- Purpose: finish the front and top of a stamp's hollow knob and hide the two screws inside. The palm strikes its top with up to 100 N.
- Looks: this is the face of the product, and it should be glossy without paint.
- Datum: the knob's top rim at its front edge for heights, the knob's middle for the rest.
- Rim: 31 mm wide, from 12.3 forward to 14.4 behind, rising 0.6 degrees to the rear. The hollow inside is about 27 wide and 23 deep.
- Front: a flat face, 12.3 forward, about 29 wide at the rim, 30 at 9 below it and 23 at 31 below it. A button's frame begins 37.7 below the rim.
- Openings in that face: 6.2 to 9.6 left and right of the middle, 5.2 to 15.4 below the rim.
- Behind each opening stands a rib. Its inner edge is 8.6 from the middle, its rear face 2.6 forward of the middle.
- Fitting: pushed on from the front, without tools.
- Number: 100,000 a year.

Gloss without paint means a polished mould, and ABS takes that finish well. Front panel and crown are one piece, so no joint shows where the palm lands.

The crown is about 4 mm thick and rests on the knob's rim. Taken as a 24 mm wide strip across the 23 mm hollow, it sees 100 x 23 / 4 = 575 N·mm, or about 9 MPa, which ABS carries easily. Its edges draw in toward the top, which is kinder to the palm.

The panel covers the front down to 32 mm below the rim and ends in a bevel above the button's frame. Its face is slightly bowed between two bevelled sides.

Two arms, 1.4 mm thick and 10 mm high, pass through the knob's openings and hook behind the ribs. Each bends in about 0.8 mm over a length of 9.7 mm, which strains it by about 2%. That is acceptable for a cap fitted once.

CAD program (FreeCAD, mm):

```python
"""Cap. Heights (z) count from the floor under the stamp, so the knob's rim is at KNOB_TOP at its front edge; the front faces -y."""

from math import radians, tan
import FreeCAD as App
import Part
from FreeCAD import Vector

DRAFT = 0.6
SNUG = 0.1
BASE_X = 48
BASE_Y = 30
KNOB_FRONT = -12.3
KNOB_MID = -1
KNOB_TOP = 172.3
CAP_TOP = 176.3
KNOB_ROWS = [(129.6, 11, 12.7, 13.6), (133, 10.9, 12.4, 13.2), (137, 10.8, 11.8, 11.8), (141.5, 11.7, 12.3, 11.2), (148, 13.3, 14.2, 12.8),
             (155, 14.4, 15.9, 15.6), (163, 15.1, 16.6, 16.5), (168.5, 15, 16.3, 16.3), (KNOB_TOP + 0.4, 14.4, 15.5, 15.4)]
PANEL_ROWS = [(140, 9.7, 11, -14.7), (152, 11, 13.5, -15.1), (163, 11.8, 14.8, -15.2), (KNOB_TOP, 11.8, 14.4, -14.8)]  # z, face, foot, y
CROWN_ROWS = [(KNOB_TOP, 0, 0), (KNOB_TOP + 2.4, 1.7, 1), (CAP_TOP, 3.6, 3.6)]  # z, how far the sides and the front draw in
APRON_Z = 123.8
PANEL_BOW = 0.6
HOOK_X, HOOK_Z, HOOK_CATCH = (7.2, 8.6), (157, 167), -2.5  # the cap's snap arms


def prism(points, direction):
    return Part.Face(Part.makePolygon(points + points[:1])).extrude(direction)


def side_prism(points, half_width):
    """Extrudes a side outline, given as (y, z) points, both ways along x."""
    return prism([Vector(-half_width, y, z) for y, z in points], Vector(2 * half_width, 0, 0))


def lean(depth):
    return depth * tan(radians(DRAFT))


def bezier(z, points):
    curve = Part.BezierCurve()
    curve.setPoles([Vector(x, y, z) for x, y in points])
    return curve.toShape()


def knob_rim(z, front_x, x, depth, front_y):
    """The edges along the knob's rim, from one front corner round the back to the other."""
    full, back = 0.68, KNOB_MID + depth
    return [
        bezier(z, [(front_x, front_y), (x, (front_y + KNOB_MID) / 2), (x, KNOB_MID)]),
        bezier(z, [(x, KNOB_MID), (x, KNOB_MID + full * depth), (full * x, back), (0, back)]),
        bezier(z, [(0, back), (-full * x, back), (-x, KNOB_MID + full * depth), (-x, KNOB_MID)]),
        bezier(z, [(-x, KNOB_MID), (-x, (front_y + KNOB_MID) / 2), (-front_x, front_y)]),
    ]


def seam(z):
    """Side outline between the height z and the seam of knob and cap, which rises toward the back by the draft."""
    return [(KNOB_FRONT, KNOB_TOP), (BASE_Y, KNOB_TOP + lean(BASE_Y - KNOB_FRONT)), (BASE_Y, z), (KNOB_FRONT, z)]


def panel_face(z, face_x, foot_x, y, back=KNOB_FRONT):
    """The front of the cap at one height: a bowed face between two bevels."""
    left, right = Vector(-face_x, y, z), Vector(face_x, y, z)
    return [
        Part.LineSegment(Vector(-foot_x, back, z), left).toShape(),
        Part.Arc(left, Vector(0, y - PANEL_BOW, z), right).toShape(),
        Part.LineSegment(right, Vector(foot_x, back, z)).toShape(),
    ]


def panel_section(z, face_x, foot_x, y):
    closing = Part.LineSegment(Vector(foot_x, KNOB_FRONT, z), Vector(-foot_x, KNOB_FRONT, z)).toShape()
    return Part.Wire(panel_face(z, face_x, foot_x, y) + [closing])


def crown_section(z, side, front):
    (_, foot_x, x, depth), (_, face_x, _, y) = KNOB_ROWS[-1], PANEL_ROWS[-1]
    corner_x, corner_y = foot_x - side * 0.7, KNOB_FRONT + front
    outline = panel_face(z, face_x - side / 4, corner_x, y + front, corner_y)
    return Part.Wire(outline + knob_rim(z, corner_x, x - side, depth - side, corner_y))


def loft(sections):
    solid, ruled, closed, max_degree = True, False, False, 8
    return Part.makeLoft(sections, solid, ruled, closed, max_degree)


panel = loft([panel_section(*row) for row in PANEL_ROWS])
crown = loft([crown_section(*row) for row in CROWN_ROWS])
cap = panel.fuse(crown).cut(side_prism(seam(APRON_Z), BASE_X))

low = PANEL_ROWS[0][0]
cap = cap.cut(side_prism([(KNOB_FRONT - 1, low), (KNOB_FRONT - 4, low), (KNOB_FRONT - 4, low + 2.4)], BASE_Y))

# snap arms
inner, outer, catch = HOOK_X[0], HOOK_X[1], HOOK_CATCH - SNUG
arm = [(inner - 0.2, KNOB_FRONT), (outer + 0.1, KNOB_FRONT), (outer, catch), (outer + 0.8, catch), (outer + 0.8, catch + 1.2),
       (outer - 0.3, catch + 3.2), (inner, catch + 3.2)]
bottom, top = HOOK_Z
narrowing = lean(BASE_Y - KNOB_FRONT)
drafted = side_prism([(KNOB_FRONT, bottom), (BASE_Y, bottom + narrowing), (BASE_Y, top - narrowing), (KNOB_FRONT, top)], BASE_X)
for s in (-1, 1):
    hook = prism([Vector(s * u, v, bottom) for u, v in arm], Vector(0, 0, top - bottom)).common(drafted)
    cap = cap.fuse(hook)

result = cap.removeSplitter()
Part.show(result)
```
